- Guides two drone batteries into their lanes as they slide in side by side, and keeps them apart in flight.
- The batteries stand 3 mm apart, on a foam mat 2 mm thick, which has a slit of 172 x 4 mm for the guide. Each is 197 mm long, with edges rounded by 4 mm, and holds lithium pouch cells in a plastic sleeve.
- Above the batteries, 3.5 mm is left to a plate; foam pads take 3 of it.
- Below the mat lies a cage floor, 1.5 mm thick. Its underside must stay flush, as cargo is fitted there.
- Two slots in the floor, 17 x 2.2 mm, lie on the centre line, 62 mm to each side of the middle.
- Side load from one battery: up to 50 N.
- Batteries are pushed in blind, in gloves, several times a day.
- 150 a year.

Only 3 mm separates the batteries, so the guide is a thin upright fin. At 2 mm thick it leaves 0.5 mm of play on each side.

It stands 14 mm above the floor, 12 above the mat. That is well past the batteries' 4 mm edge rounding, so it meets flat sides and can't wedge under a battery that is in its lane. It is 170 mm long, and both ends slope up over 28 mm, so a battery a millimetre or two off its lane is eased aside by the slope under its rounded edge, and doesn't strike a square end. The slope can't steer one that comes in right across the fin: it lifts the nose by 3.5 mm, to the plate above, and there the battery sticks. Pushed harder, it is pressed onto the fin's 2 mm edge, which can damage its pouch cells. So the fin alone doesn't meet blind loading, and the loading instructions and a label at the cage's mouth must make up for it: start each battery against the cage's side wall, which can be felt in gloves and keeps it clear of the fin. One that sticks must never be forced, but drawn back and slid in along that wall.

Two tenons, 16 mm long, drop into the floor's slots and reach down 1.5 mm, flush with the underside. If they alone held 50 N at the fin's top, the moment is 0.7 N m. Over two 16 x 2 mm sections that is 33 MPa. Adhesive in the slots keeps the fin from lifting.

Laser-cut 5052-H32 sheet gives slopes and tenons in one outline, with no bend. But the laser leaves edges sharp enough to cut a battery's sleeve, so after cutting, every edge above the floor is deburred and rounded to 0.5 mm. That leaves a flat 1 mm wide along the fin's top: the rounding spares the sleeves that slide past, but not the cells of a battery that is forced onto the fin.

The part in FreeCAD (millimetres):

```python
"""Battery keel, drawn lying flat: x runs along the batteries, y up from the top of the cage floor, z through the sheet."""

import FreeCAD as App
import Part
from FreeCAD import Vector


def pair(x, y):
    return [(x, y), (-x, y)]


CAGE_T = 1.5
KEEL_T, KEEL_L, KEEL_H, KEEL_TENON, KEEL_TENONS = 2, 170, 14, 16, pair(62, 0)  # gives each pack its lane
KEEL_EDGE = 0.5  # rounds the edges that the packs' sleeves slide past


def about_y(half):
    return half + [(-x, y) for x, y in reversed(half)]


corners = [Vector(x, y, 0) for x, y in about_y([(KEEL_L / 2, 0), (KEEL_L / 2 - 2 * KEEL_H, KEEL_H)])]
face = Part.Face(Part.makePolygon(corners + corners[:1]))
keel = face.extrude(Vector(0, 0, KEEL_T))

# the two upper corners, through the sheet
uprights = [e for e in keel.Edges if e.BoundBox.ZLength > KEEL_T / 2 and e.CenterOfMass.y > KEEL_H / 2]
keel = keel.makeFillet(KEEL_H, uprights)

tenons = [
    Part.makeBox(KEEL_TENON, 2 * CAGE_T, KEEL_T, Vector(x - KEEL_TENON / 2, y - CAGE_T, 0))
    for x, y in KEEL_TENONS
]
keel = keel.fuse(tenons).removeSplitter()

rims = [e for e in keel.Edges if e.BoundBox.ZLength < KEEL_T / 2]
keel = keel.makeFillet(KEEL_EDGE, [e for e in rims if e.CenterOfMass.y > KEEL_EDGE])  # all above the floor; the tenons stay square

result = keel
Part.show(result)
```
